- Three posts hold a round contact plate above the bottom flange of a vacuum chamber.
- Datum: the flange's upper face. The plate's underside lies 126 mm above it. The posts stand on Ø118, 120° apart.
- Flange: blind M5 holes, threaded 10 deep. Plate: 10 thick with 5.5 mm holes; an M5 x 16 screw comes down through each.
- Pumping holes in the plate must stay open. The nearest edge is 6.5 mm from a post's axis.
- Load: spring fingers round the plate rub with about 60 N as the flange opens and shuts, so 20 N along each post.
- Hydrogen, and vacuum to 5e-7 mbar; no trapped gas is allowed. The posts are fitted by hand from above.
- 36 a year.

The load is small, so vacuum and fitting shape this post. It is turned from bright 316L bar, Ø10 and 126 long between its shoulders. That diameter leaves 1.5 mm to the nearest pumping hole.

The lower end is an M5 stud 8 long, and the upper end has an M5 hole 11 deep for the plate's screw. The post therefore screws in first and needs no nut. The stud's relief is Ø3.8 with a 1.5 mm bore, about 9.6 mm², so 20 N gives 2 MPa.

Both screw joints end in blind holes, and gas shut in there would seep out for hours and spoil the base pressure. A 1.5 mm bore vents each joint to a 3 mm cross hole, 5 mm above the lower shoulder and 16 mm below the top. The same cross holes take a tommy bar, so the round bar needs no flats for a spanner.

CAD program (build123d, mm):

```python
"""Short post."""

from functools import cache
from build123d import *

LEFT = (-1, 0, 0)
RIGHT = (1, 0, 0)
DOWN = (0, 0, -1)
UP = (0, 0, 1)
CUT = Mode.SUBTRACT


def place(point, out=UP, across=None):
    """A frame with z along out; on an upright face x runs to the right and y up."""
    out = Vector(out).normalized()
    if across is None:
        across = RIGHT if abs(out.Z) > 0.999 else Vector(UP).cross(out)
    return Location(Plane(point, across, out))


COARSE = {3: 0.5, 4: 0.7, 5: 0.8, 6: 1, 8: 1.25, 10: 1.5, 12: 1.75}
DECK_Z = 1091
SPIGOT_H = 6
SHORT_Z = 1223
POST_D = 10
POST_VENT = 1.5
TOMMY_D = 3
POST_STUD = 8


def rods(d, starts, way, length, mode=Mode.ADD):
    with Locations(*[place(start, way) for start in starts]):
        Cylinder(d / 2, length, align=(Align.CENTER, Align.CENTER, Align.MIN), mode=mode)


def disc(d, zs, mode=Mode.ADD, at=(0, 0)):
    rods(d, [(at[0], at[1], min(zs))], UP, abs(zs[1] - zs[0]), mode)


def drill(d, starts, way, depth):
    rods(d, starts, way, depth, CUT)


def stud(d, pitch, length, at):
    """A threaded end on a shoulder, with its relief and chamfer."""
    tooth, relief = round(0.75 * pitch, 1), 2 * pitch
    turned([(0, 0), (d / 2 - tooth, 0), (d / 2 - tooth, relief), (d / 2, relief), (d / 2, length - tooth), (d / 2 - tooth, length), (0, length)], at)


def turned(outline, at=Location(), mode=Mode.ADD, arc=360):
    """An outline of (r, z), revolved about the z axis of at."""
    with BuildSketch(Plane(at * Plane.XZ.location)) as half:
        Polygon(*outline, align=None)
    revolve(half.sketch.faces(), Axis(at.position, Plane(at).z_dir), arc, mode=mode)


@cache
def make_short_post():
    """The cross holes take a tommy bar, and vent the blind holes at both ends."""
    length = SHORT_Z - DECK_Z - SPIGOT_H
    lower, upper = 5, length - 16
    with BuildPart() as piece:
        disc(POST_D, (0, length))
        stud(5, COARSE[5], POST_STUD, place((0, 0, 0), DOWN))
        disc(5, (length - 11, length), CUT)
        disc(POST_VENT, (-POST_STUD, lower), CUT)
        disc(POST_VENT, (upper, length), CUT)
        drill(TOMMY_D, [(POST_D / 2, 0, z) for z in (lower, upper)], LEFT, POST_D)
    return piece.part


result = make_short_post()
```
